The base carries a welding robot of 12 kg payload and its swing joint. Datum: swing axis at floor level, X forward, Z up, mm.

- Floor: M16 anchors on a 340 square; 10 mm dowels at X118, Y±174; M10 levelling screws at X±160, Y±132.
- Reducer: seat at Z178, 160 spigot, sixteen M8 on a 175 circle. Its gear end reaches 24 below the seat and needs an M10 grease port, fed by hose from a nipple outside.
- Turret disc: turns at Z260, wiped by a 3 mm felt strip on a 364 circle.
- Harness: a 28 mm hose loops round the reducer's support at radius 140. Clamps on the floor inside hold the hose at 120° from X toward Y, and the 32 mm insert that grips its leads at 135°; each needs two M5 in line with the axis, 44 and 48 apart.
- Connector box: 240 × 178 at X−204, centred on Z111; M5 at Y±108, Z44, 111 and 178.
- Stop block: at X−190, Z209; M8 at Y±25, 10 mm dowels at Y±40. It takes 37 kN sideways from the turret's stop pin, which sweeps round at radius 210 and reaches down to Z219. The pin is 20 mm thick, 30 above Z255, and the base must clear it.

Loads: 1900 N m about the axis and 2.1 kN m overturning. IP54. 400 a year.

The brief puts a reducer seat in the middle of a cable loop, so the base is two rings on one foot: a pedestal for the reducer and a drum round it. At 400 a year this is one sand casting with two cores. Cast iron suits the broad, stiff shape and machines easily.

The pedestal is 98 mm in radius with a 12 mm wall, hollow below the gear room. The drum's wall is 9 mm. About 82 mm lies between them at the floor, enough for the 28 mm hose to roll. A window behind leads to the connector box.

The 37 kN blow sets the rear. There the drum's inside is flat, leaving 27 mm of iron behind the stop block's seat, and 15 mm stands round each dowel's centre. The foot is about 405 mm square and bears on four raised corner pads, so only these are milled to sit on the floor. The drum's top is at Z257.3, which squeezes the felt by 0.3 mm.

The part in CadQuery (millimetres):

```python
"""Base."""

from math import cos, radians, sin, tan
import cadquery as cq

DRAFT = 1
STOCK = 3
SLOPE = tan(radians(DRAFT))
PITCH = {5: 0.8, 8: 1.25, 10: 1.5}
DRILL_POINT = tan(radians(20))  # 140 degree drills
MARK_W, MARK_DEPTH = 6, 4  # zero marks: each joint has a slot on both of its links, and a gauge plate drops into the pair
STOP_DOWEL_D, STOP_DOWEL_PRESSED = 10, 20  # ISO 8734, and how deep it is pressed in
MAIN_BACK, MAIN_PILOT, MAIN_CASE_CIRCLE = 55, 160, 175
CASE_SCREWS = 16
PLUG_THREAD = 10

FOOT, FOOT_CLIP, FOOT_TOP, FOOT_UNDER, FOOT_PAD = 406, 26, 21, 3, 100
ANCHORS, ANCHOR_D, DOWEL_X, DOWEL_Y = 340, 18, 118, 174  # M16 anchors on a square
JACKS = (320, 264)  # levelling screws
DISC_UNDER = 260  # of the turret
FELT_T = 3
FELT_SQUEEZE = 0.3
DRUM_R, DRUM_TOP, DRUM_WALL = 189.5, DISC_UNDER - FELT_T + FELT_SQUEEZE, 9
PEDESTAL_R, PEDESTAL_WALL = 98, 12
SWING_Z = 233  # carrier face of axis 1
PEDESTAL_TOP, PILOT_DEPTH, GEAR_ROOM = SWING_Z - MAIN_BACK, 19, 30
BOX_W = 240
BOX_H = 178
BOX_R = 20
BOX_Z = 111
NECK_X, NECK_TOP = -204, 200
BOX_SCREWS_X, BOX_SCREWS_Y = (-108, 108), (-67, 0, 67)
STOP_Z = 209
STOP_SCREWS = (-25, 25)
STOP_DOWELS = (-40, 40)
STOP_X, STOP_BOSS_T, STOP_EDGE = -190, 27, 1.5 * STOP_DOWEL_D  # its seat lies inside the pin's path, so that the iron can stand this far round the dowels
STOP_BOSS_W, STOP_BOSS_TOP, STOP_FACE_H = 2 * (STOP_DOWELS[1] + STOP_EDGE), STOP_Z + STOP_EDGE, 28
MARK_BOSS_FACE = 193  # of the zero mark above it, which the pin passes
GREASE_INLET = (-176, -98)  # a hose leads from it to the port under reducer 1
GREASE_PORT_ANGLE = radians(360 / CASE_SCREWS)
LOOP_R = 140
GUARD_ANGLE = 120
CLAMP_ANGLE = 135
CLAMP_EAR = 8  # from a conduit's side to the clamp's screw
INSERT_D = 32
GUARD_D = 28


def level(z):
    return cq.Workplane("XY", origin=(0, 0, z))


def rear(x, z):
    """A workplane that faces the rear, with its y up"""
    return cq.Workplane(cq.Plane((x, 0, z), (0, -1, 0), (-1, 0, 0)))


def turn(points):
    """Revolves (radius, height) points about z."""
    return cq.Workplane("XZ").polyline(points).close().revolve(360, (0, 0, 0), (0, 1, 0))


def drill(places, profile):
    """Cuts a turned profile at each point of a workplane."""
    room = turn(profile).val()
    return places.cutEach(lambda loc: room.moved(loc), True)


def tap(places, d, depth):
    """Cuts blind threads, with the tap drill going deeper."""
    r, core, deep = d / 2, (d - PITCH[d]) / 2, depth + 3 * PITCH[d]
    return drill(places, [(0, 0), (r, 0), (r, -depth), (core, -depth), (core, -deep), (0, -deep - core * DRILL_POINT)])


# Foot and drum
a, b, pad = FOOT / 2, FOOT / 2 - FOOT_CLIP, FOOT / 2 - FOOT_PAD
base = (
    level(FOOT_UNDER)
    .polyline([(a, b), (b, a), (-b, a), (-a, b), (-a, -b), (-b, -a), (b, -a), (a, -b)])
    .close()
    .extrude(FOOT_TOP - FOOT_UNDER, taper=DRAFT)
    .union(turn([(0, FOOT_TOP), (DRUM_R, FOOT_TOP), (DRUM_R - (DRUM_TOP - FOOT_TOP) * SLOPE, DRUM_TOP), (0, DRUM_TOP)]))
    .edges("%CIRCLE")
    .edges(cq.selectors.RadiusNthSelector(-1))
    .fillet(4)
)

# feet
foot = (
    level(FOOT_UNDER)
    .polyline([(a, pad), (a, b), (b, a), (pad, a), (pad, pad)])
    .close()
    .extrude(-FOOT_UNDER, taper=2)
)
for turn_by in (0, 90, 180, 270):
    base = base.union(foot.rotate((0, 0, 0), (0, 0, 1), turn_by))

# washer seats
base = drill(
    base.copyWorkplane(level(FOOT_TOP)).rarray(ANCHORS, ANCHORS, 2, 2),
    [(0, 1), (20, 1), (18, -1), (0, -1)],
)

# Neck to the connector box
neck_w = BOX_W / 2 + 3
neck_top_w = neck_w - (NECK_TOP - FOOT_UNDER) * SLOPE
neck = (
    cq.Workplane("YZ", origin=(NECK_X, 0, 0))
    .polyline([(-neck_w, FOOT_UNDER), (neck_w, FOOT_UNDER), (neck_top_w, NECK_TOP), (-neck_top_w, NECK_TOP)])
    .close()
    .extrude(-NECK_X - 100)
    .edges("|X and >Z")
    .fillet(BOX_R)
)
base = base.union(neck)

# seat of the stop block
stop_boss = (
    level(NECK_TOP - 5)
    .center(STOP_X + 11.5, 0)
    .rect(30, STOP_BOSS_W)
    .extrude(STOP_BOSS_TOP - NECK_TOP + 5, taper=DRAFT)
)
# boss of the zero mark
mark_boss = (
    level(STOP_Z)
    .center(7 - MARK_BOSS_FACE, 0)
    .rect(15.6, 20)
    .extrude(DRUM_TOP - STOP_Z - 1, taper=DRAFT)
)
base = base.union(stop_boss).union(mark_boss)

# The ring in which the harness loops, and its window to the connector box
wall, top = DRUM_R - DRUM_WALL, DRUM_TOP + STOCK
pilot, gears = MAIN_PILOT / 2, MAIN_PILOT / 2 - STOCK
core = turn([
    (0, top), (wall - (top - FOOT_TOP) * SLOPE, top), (wall, FOOT_TOP + 4), (wall - 4, FOOT_TOP),
    (PEDESTAL_R + 4, FOOT_TOP), (PEDESTAL_R, FOOT_TOP + 4), (PEDESTAL_R, PEDESTAL_TOP),
    (pilot + 1, PEDESTAL_TOP), (pilot, PEDESTAL_TOP - 1), (pilot, PEDESTAL_TOP - PILOT_DEPTH), (gears, PEDESTAL_TOP - PILOT_DEPTH),
    (gears, PEDESTAL_TOP - GEAR_ROOM + 3), (gears - 3, PEDESTAL_TOP - GEAR_ROOM), (0, PEDESTAL_TOP - GEAR_ROOM),
])
# a flat across the wall backs the stop block's seat
core = core.cut(level(STOP_BOSS_TOP).center(STOP_X, 0).rect(2 * STOP_BOSS_T, DRUM_R).extrude(-40))
room = (
    cq.Workplane("YZ", origin=(NECK_X + 18, 0, BOX_Z))
    .rect(BOX_W - 22, BOX_H - 22)
    .extrude(66)
    .edges("|X")
    .fillet(12)
)
window = (
    cq.Workplane("YZ", origin=(NECK_X + 20, 0, BOX_Z))
    .rect(BOX_W - 50, BOX_H - 44)
    .extrude(-32)
    .edges("|X")
    .fillet(15)
)
base = base.cut(core.union(room).union(window))

# Hollow of the pedestal
hollow, roof = PEDESTAL_R - PEDESTAL_WALL, PEDESTAL_TOP - GEAR_ROOM - PEDESTAL_WALL
base = base.cut(turn([(0, 0), (hollow, 0), (hollow - roof * SLOPE, roof - 8), (hollow - 11, roof), (0, roof)]))

# the front edge is milled where the gate is cut off
base = base.cut(level(-4).center(FOOT / 2 + 14.3, 0).rect(30, FOOT).extrude(FOOT_TOP + 5))

# Face of the stop block's seat
base = base.cut(rear(STOP_X, NECK_TOP + STOP_FACE_H / 2).rect(STOP_BOSS_W + 20, STOP_FACE_H).extrude(2 * STOCK))

# Zero mark
mark_start, mark_end = MARK_BOSS_FACE - MARK_W, MARK_BOSS_FACE + 12
base = base.cut(
    level(DRUM_TOP - 1 - MARK_DEPTH)
    .center(-(mark_start + mark_end) / 2, 0)
    .slot2D(mark_end - mark_start, MARK_W)
    .extrude(MARK_DEPTH + 1)
)

# Holes through the foot
base = (
    base.copyWorkplane(level(FOOT_TOP))
    .rarray(ANCHORS, ANCHORS, 2, 2)
    .hole(ANCHOR_D, FOOT_TOP)
    .rarray(*JACKS, 2, 2)
    .hole(10, FOOT_TOP)
    .pushPoints([(DOWEL_X, -DOWEL_Y), (DOWEL_X, DOWEL_Y)])
    .hole(10, FOOT_TOP)
    .polarArray(LOOP_R, 0, 360, 4)  # hold it on the mill, then plugged
    .hole(PLUG_THREAD, FOOT_TOP)
)

# Reducer screws
base = tap(
    base.copyWorkplane(level(PEDESTAL_TOP)).polarArray(MAIN_CASE_CIRCLE / 2, 180 / CASE_SCREWS, 360, CASE_SCREWS),
    8, 16,
)

# Grease inlet and port
base = (
    base.copyWorkplane(level(NECK_TOP + 1))
    .pushPoints([GREASE_INLET])
    .cboreHole(PLUG_THREAD, 18, 2, 16)
)
port_x, port_y = -cos(GREASE_PORT_ANGLE), -sin(GREASE_PORT_ANGLE)
grease_port = cq.Workplane(cq.Plane(
    (PEDESTAL_R * port_x, PEDESTAL_R * port_y, PEDESTAL_TOP - GEAR_ROOM + 5), (0, 0, 1), (port_x, port_y, 0)))
base = tap(base.copyWorkplane(grease_port).pushPoints([(0, 0)]), PLUG_THREAD, 20)

# Connector box screws, and the earth on the bare joint face, inside the box
box_seat = rear(NECK_X, BOX_Z)
base = tap(base.copyWorkplane(box_seat).pushPoints([(x, y) for x in BOX_SCREWS_X for y in BOX_SCREWS_Y]), 5, 10)
base = tap(base.copyWorkplane(box_seat).pushPoints([(0, 74)]), 5, 11)

# Stop block screws and dowels
stop_seat = rear(STOP_X, STOP_Z)
base = tap(base.copyWorkplane(stop_seat).pushPoints([(x, 0) for x in STOP_SCREWS]), 8, 15)
dowel_r, dowel_depth = STOP_DOWEL_D / 2, STOP_DOWEL_PRESSED + 0.5
base = drill(
    base.copyWorkplane(stop_seat).pushPoints([(x, 0) for x in STOP_DOWELS]),
    [(0, 0), (dowel_r, 0), (dowel_r, -dowel_depth), (0, -dowel_depth - dowel_r * DRILL_POINT)],
)

# Conduit clamps
clamp_holes = [
    ((LOOP_R + side * (conduit / 2 + CLAMP_EAR)) * cos(radians(angle)),
     (LOOP_R + side * (conduit / 2 + CLAMP_EAR)) * sin(radians(angle)))
    for angle, conduit in ((CLAMP_ANGLE, INSERT_D), (GUARD_ANGLE, GUARD_D))
    for side in (-1, 1)
]
base = tap(base.copyWorkplane(level(FOOT_TOP)).pushPoints(clamp_holes), 5, 11)

result = base
```
